- Main plate of a 320 g camera quadcopter; everything hangs under it or stands on it. 60 a year.
- Datum: midway between the motors; nose toward −y; mm.
- Motors below at (±40.5, ±40.5): four M2 on a 12 circle, along x and y; 5.7 spigot; 2 mm peg, 1.3 long, 5.5 inward on the diagonal.
- Standoffs, M2: (±23.5, 0), (0, ±25.5).
- Boards, M2: 25.5 and 20 squares, centred; USB-C reached at y −6.5.
- Damper necks, 5.5: (±21.75, −39.5 and −17).
- Camera bracket: M2 (±6, −36.5); 2 mm pegs (±11, −38).
- Antenna holder: M2 (±7.4, 64); peg (0, 69.5); 4.3 bush (0, 63.2).
- Battery plug 10.2 × 5.2 at (0, 32), M2 at x ±7.5; 30 N upward.
- Strap 16 × 1.2 through y 2 and 21.5.
- 20 g landing on one corner.
- Users trim spares without dust extraction.

The plate is an arm, a deck and a drilling pattern at once, so one flat piece does it. Carbon laminate would be lighter, but users without extraction shouldn't cut it; 7075-T6 is safe to drill.

The corner landing puts 0.32 × 196 = 63 N on one motor pad. I estimate 390 MPa at worst in 3 mm sheet, against a yield of about 500; this is still to be tested. At 2.5 mm it would be about 560, so 3 mm stays.

Windows between the bolt patterns take out weight and leave 2.8 mm rails at the sides. Each motor pad follows its four screws with lobes of 2.7 mm radius.

The plate is drilled and routed in one set-up. No routed inner corner is under 1.2 mm radius, so a 2 mm cutter reaches them all. The four motor peg holes are blind, 1.6 mm deep, and open on the underside, so that side lies up. M2 holes are 2.2 mm. The plug's slot is narrower than its flange, which bears on the underside.

The model, in CadQuery:

```python
"""Top plate."""

from math import cos, radians, sin, sqrt
import cadquery as cq

PITCH = 81
HALF = PITCH / 2
TOP_T = 3
SIDE_POST, END_POST = 23.5, 25.5
POSTS = [(SIDE_POST, 0), (0, END_POST), (-SIDE_POST, 0), (0, -END_POST)]
ROTORS = [(-HALF, -HALF, 225, 1), (HALF, -HALF, 315, -1), (HALF, HALF, 45, 1), (-HALF, HALF, 135, -1)]
M2_CLEAR = 2.2
PEG_HOLE = 1.6
CORNER_R = 1.2
MOTOR_CIRCLE, MOTOR_BORE = 12, 6  # motor face: 4 x M2 on a 12 mm circle
PAD_R, LOBE_R = 6.2, 2.7
RAIL_IN, RAIL_OUT = 22.8, 25.6
NOSE, TAIL, TAIL_HALF = -42, 72, 9.8
PLATE_OUTLINE = [(18, NOSE, 0), (24, -37.7, 0), (31.2, -37.7, CORNER_R), (32.2, -HALF, 0), (HALF, -HALF, 0),
                 (HALF, -31.9, 0), (36, -31.9, 5), (RAIL_OUT, -20.5, 2),
                 (RAIL_OUT, 18.5, 4), (36, 33.6, CORNER_R), (HALF, 34.5, 0), (HALF, 46, 0), (33.5, 44.9, 3),
                 (17.5, 56.2, 4), (14.5, 57.8, 4), (TAIL_HALF, 61.5, 2), (TAIL_HALF, TAIL, 3)]
REAR_WINDOW = [(31.5, 41.3, 1.5), (17.5, 51.3, 5), (7, 51.3, CORNER_R), (7, 37, CORNER_R), (10.3, 37, 2), (25, 27, 2.5), (31.5, 36, 2)]
SIDE_WINDOW = [(12, 31, CORNER_R), (12, 17, 2), (16, 15, 2), (16, 3.5, 2), (RAIL_IN, 3.5, 2), (RAIL_IN, 23, 2)]
FRONT_WINDOW = [(32, -34.3, CORNER_R), (22.5, -24.5, 2), (15, -24.5, 2), (15, -34.3, 2)]
TAIL_SLOT = [(1.3, 39.5, CORNER_R), (4.5, 39.5, CORNER_R), (4.5, 55.5, CORNER_R), (1.3, 55.5, CORNER_R)]
SPARE_HOLES = [(12.3, 56), (10, 54), (9.7, 34.7), (12.7, 32.3)]
SPARE_D = 1.8
BOARD_HOLES, SMALL_BOARD_HOLES = 25.5, 20  # the two standard square M2 board patterns
STRAP_SLOTS, STRAP_SLOT = (2, 21.5), (16.6, 2.6)
USB_Y, USB_WINDOW = -6.5, (13, 8)  # room for a USB-C plug
NOSE_WINDOW, NOSE_WINDOW_Y = (16, 7), -18.5
COAX_Y, COAX_D = 63.2, 4.6      # the mast's lead goes down here, in a bush that is the holder's pilot
XT30_Y, XT30_SLOT, XT30_SCREWS = 32, (10.6, 5.6), 15  # the battery plug comes up through here
HUB_PEG = 5.5
DAMPER_X, DAMPER_YS = 21.75, (-39.5, -17)
DAMPERS = [(side * DAMPER_X, y) for y in DAMPER_YS for side in (-1, 1)]
DAMPER_NECK = 5.5
EAR_R = 4.75
BRACKET_SCREWS = [(-6, -36.5), (6, -36.5)]
BRACKET_PEGS = [(-11, -38), (11, -38)]
HOLDER_Y = 64
HOLDER_SCREWS = 14.8
HOLDER_PEG = 5.5


def polar(radius, angle, x=0, y=0):
    return x + radius * cos(radians(angle)), y + radius * sin(radians(angle))


def both_sides(points):
    return [(side * x, y) for x, y in points for side in (-1, 1)]


def square(size, turn=0):
    """The four holes of a board pattern."""
    return [polar(size / sqrt(2), 45 + turn + 90 * k) for k in range(4)]


def mirrored(points):
    return [(-x, y, r) for x, y, r in reversed(points)]


def rounded(points):
    """A slab through (x, y, corner radius)."""
    face = cq.Face.makeFromWires(cq.Wire.makePolygon([cq.Vector(x, y, 0) for x, y, _ in points], close=True))
    for x, y, r in points:
        if r:
            at = cq.Vector(x, y, 0)
            corner = min(face.Vertices(), key=lambda v: (v.Center() - at).Length)
            face = face.fillet2D(r, [corner])
    return cq.Workplane(obj=face.outerWire()).toPending().extrude(TOP_T)


def rounded_rect(width, height, r, y):
    w, h = width / 2, height / 2
    return rounded([(-w, y - h, r), (w, y - h, r), (w, y + h, r), (-w, y + h, r)])


MOTOR_CENTRES = [(x, y) for x, y, *_ in ROTORS]
MOTOR_SCREWS = [polar(MOTOR_CIRCLE / 2, 90 * k, x, y) for x, y in MOTOR_CENTRES for k in range(4)]
HOLDER_HOLES = both_sides([(HOLDER_SCREWS / 2, HOLDER_Y)])
PLUG_HOLES = both_sides([(XT30_SCREWS / 2, XT30_Y)])
PEG_HOLES = BRACKET_PEGS + [(0, HOLDER_Y + HOLDER_PEG)]
HUB_PEG_HOLES = [polar(-HUB_PEG, out, x, y) for x, y, out, _ in ROTORS]  # blind, from below
TOP_HOLES = {M2_CLEAR: MOTOR_SCREWS + POSTS + square(BOARD_HOLES) + square(SMALL_BOARD_HOLES) + BRACKET_SCREWS + HOLDER_HOLES + PLUG_HOLES + PEG_HOLES,
             SPARE_D: both_sides(SPARE_HOLES), COAX_D: [(0, COAX_Y)], DAMPER_NECK: DAMPERS, MOTOR_BORE: MOTOR_CENTRES}

lobes = cq.Workplane("XY").polarArray(MOTOR_CIRCLE / 2, 0, 360, 4).circle(LOBE_R).extrude(TOP_T)
pad = cq.Workplane("XY").circle(PAD_R).extrude(TOP_T).union(lobes)

plate = rounded(PLATE_OUTLINE + mirrored(PLATE_OUTLINE))
for x, y in MOTOR_CENTRES:
    plate = plate.union(pad.translate((x, y, 0)))
plate = plate.union(cq.Workplane("XY").pushPoints(DAMPERS[:2]).circle(EAR_R).extrude(TOP_T))

for window in (REAR_WINDOW, SIDE_WINDOW, FRONT_WINDOW, TAIL_SLOT):
    plate = plate.cut(rounded(window)).cut(rounded(mirrored(window)))
plate = (
    plate
    .cut(cq.Workplane("XY").pushPoints([(0, y) for y in STRAP_SLOTS]).slot2D(*STRAP_SLOT).extrude(TOP_T))
    .cut(rounded_rect(*USB_WINDOW, 2, USB_Y))
    .cut(rounded_rect(*NOSE_WINDOW, 2, NOSE_WINDOW_Y))
    .cut(rounded_rect(*XT30_SLOT, CORNER_R, XT30_Y))
)

for d, places in TOP_HOLES.items():
    plate = plate.cut(cq.Workplane("XY").pushPoints(places).circle(d / 2).extrude(TOP_T))
plate = plate.cut(cq.Workplane("XY").pushPoints(HUB_PEG_HOLES).circle(M2_CLEAR / 2).extrude(PEG_HOLE))

result = plate
```
